A servo rotor needs spare metal at each end of its core, from which the balancing machine can take some away. Take the core's end face and the shaft axis as datum; the same part goes on both ends.

The steel shaft's seat is 48.09 mm in diameter. The core is 100 mm across. Magnets sit on it from 50 to 54.8 mm radius and must not be magnetically shorted at their ends. The rotor has to pass a 112 mm bore at assembly.

At the front end, fixed screw heads between 46.7 and 54.3 mm radius stand 4.3 mm from the core, behind them a fixed plate with an 80 mm bore, and a bearing 9 mm from the core.

The rotor turns at 1500 rpm and may reach 150 C. The ring must not creep on the shaft. We build 4000 rotors a year, so 8000 rings.

The ring lies against core and magnets, so steel would lead flux across their ends. Aluminium does not. I turn it from 6061-T6 bar, with face and bore cut in one chucking so that it sits square to the core.

The bore is 48.00 mm, a press fit of 0.09 mm. At 150 C aluminium has outgrown the steel by 11e-6 x 48 x 130 = 0.07 mm, which leaves 0.02 mm of grip. A usual H7 bore, up to 0.025 mm oversize, would lose that and let the ring creep. So the drawing must give the bore as 48.00 +0/-0.025 mm, and the shaft's seat as 48.09 +/-0.01 mm: then at least 0.01 mm is left, and it still grips. At 20 C the tightest fit, 0.125 mm, stresses the bore to about 0.125/48 x 69 000 = 180 MPa, within this alloy's yield of at least 240 MPa.

A hub of 60 mm, 8 mm long, gives the fit its length. It reaches into the fixed plate's bore and stops 1 mm short of the bearing. The rim is 104 mm across, where metal taken off counts most, and it also covers 2 mm of the magnets' ends. It is 3 mm thick, which leaves 1.3 mm to the screw heads.

CAD program (build123d, mm):

```python
"""Balance ring."""

from build123d import *

LEAD = 0.5  # lead-in chamfer
BALANCE_D, BALANCE_T, BALANCE_HUB, BALANCE_L, BALANCE_BORE = 104, 3, 60, 8, 48


def half_section(*points):
    """A face in the XZ plane, from (radius, z) points."""
    return Face(Wire.make_polygon([(r, 0, z) for r, z in points]))


bore, hub, rim = BALANCE_BORE / 2, BALANCE_HUB / 2, BALANCE_D / 2
with BuildPart() as balance:
    revolve(half_section((bore + LEAD, 0), (rim, 0), (rim, BALANCE_T - LEAD), (rim - LEAD, BALANCE_T), (hub, BALANCE_T), (hub, BALANCE_L - LEAD), (hub - LEAD, BALANCE_L),
                         (bore + LEAD, BALANCE_L), (bore, BALANCE_L - LEAD), (bore, LEAD)), Axis.Z)

result = balance.part
```
